A toy quadcopter's motor drives its rotor through one pair of gears; this is the small one. Measure from the motor's axis and, for height, from the ground.

The motor's knurled 1 mm shaft stands up from the can at z = 24.5 and ends at z = 29.0. The motor is later pushed up into its holder with the gear already on, so everything must pass a 5.0 mm hole, whose upper edge is at z = 25.4.

The wheel it drives has 50 teeth, module 0.3, 20 degrees, shift -0.3, with its axis 9.35 mm away. Its teeth lie from z = 26.1 to 27.5 and float 0.2 mm either way. The reduction wanted is about 4.2 to 1. Above, the room is free to z = 32.

The motor gives at most 1.8 mN m and turns at about 31,000 rpm at full throttle. Gear noise should be low. Yearly need: 400,000.

Twelve teeth give 4.17 to 1 and a tip diameter of 4.4 mm, which passes the 5 mm hole. At 20 degrees, twelve standard teeth would be undercut; a shift of +0.3 is just enough to avoid that.

PA6 runs quietly and is moulded with its bore in one shot. Between bore and tooth root 1 mm of material remains to hold the press fit.

The teeth are 2.6 mm long, from z = 25.7 to 28.3. They cover the wheel's 1.4 mm face wherever its float takes it, and start 0.3 mm above the holder.

A hub, 2.8 mm across and 0.8 mm long, reaches down into the hole and lengthens the bore to 4.1 mm, of which the 3.8 mm above its chamfer grip the shaft. The bore is 0.99 mm, with a chamfer to start the shaft. It is closed by a cap 0.8 mm thick: the shaft bottoms there, so a plain hand press sets the height.

The part in CadQuery (millimetres):

```python
"""Pinion."""

import math
import cadquery as cq

DRAFT = 1
MODULE = 0.3
PINION_TEETH = 12
PRESSURE_ANGLE = 20
SHIFT = 0.3
BACKLASH = 0.025
MOTOR_TOP = 24.5
MOTOR_SHAFT_D = 1
MOTOR_SHAFT_OUT = 4.5
PINION_Z, PINION_FACE, PINION_HUB_D, PINION_HUB, PINION_CAP = 25.7, 2.6, 2.8, 0.8, 0.8   # the motor's shaft bottoms under the cap
LEAD_IN = 0.3                      # by which the bore's chamfered mouth is wider across than the shaft
KNURL_GRIP = 0.01                  # a seat's interference on the plain size of a knurled part; the knurl's crests, 0.1 higher a side, are left out


def steps(a, b, count):
    return [a + (b - a) * k / (count - 1) for k in range(count)]


def peg(d, z0, z1, at=(0, 0), draft=DRAFT):
    """A round boss or core pin: d across at z0, narrowing toward z1 by draft."""
    high = abs(z1 - z0)
    return cq.Workplane(obj=cq.Solid.makeCone(
        d / 2, d / 2 - high * math.tan(math.radians(draft)), high,
        cq.Vector(*at, z0), cq.Vector(0, 0, z1 - z0)))


def gear_outline(plane, teeth, shift, first):
    """Involute teeth; the middle of the first stands at the angle first."""
    alpha, pitch = math.radians(PRESSURE_ANGLE), MODULE * teeth / 2
    base, root, tip = pitch * math.cos(alpha), pitch - MODULE * (1.25 - shift), pitch + MODULE * (1 + shift)

    def involute(a):
        return math.tan(a) - a

    def half(r):
        return ((MODULE * (math.pi / 2 + 2 * shift * math.tan(alpha)) - BACKLASH) / (2 * pitch)
                + involute(alpha) - involute(math.acos(min(base / r, 1))))

    def polar(r, a):
        return (r * math.cos(a), r * math.sin(a))

    radii = steps(root, tip, 5)
    outline = plane.moveTo(*polar(root, math.radians(first) - half(root)))
    for k in range(teeth):
        middle, following = (math.radians(first) + 2 * math.pi * i / teeth for i in (k, k + 1))
        up = [polar(r, middle - half(r)) for r in radii]
        down = [polar(r, middle + half(r)) for r in radii[::-1]]
        outline = (
            outline
            .spline(up[1:], includeCurrent=True)
            .threePointArc(polar(tip, middle), down[0])
            .spline(down[1:], includeCurrent=True)
            .threePointArc(polar(root, (middle + following) / 2), polar(root, following - half(root)))
        )
    return outline.close()


MOTOR_TIP = MOTOR_TOP + MOTOR_SHAFT_OUT

pinion = (
    gear_outline(cq.Workplane("XY", origin=(0, 0, PINION_Z)), PINION_TEETH, SHIFT, 0)
    .extrude(PINION_FACE)
    .union(peg(PINION_HUB_D, PINION_Z, PINION_Z - PINION_HUB))
    .union(peg(PINION_HUB_D - 0.2, PINION_Z + PINION_FACE, MOTOR_TIP + PINION_CAP))
    .faces("<Z").workplane(origin=(0, 0, 0))
    .cskHole(MOTOR_SHAFT_D - KNURL_GRIP, MOTOR_SHAFT_D + LEAD_IN, 60, depth=MOTOR_TIP - PINION_Z + PINION_HUB)
)

result = pinion
```
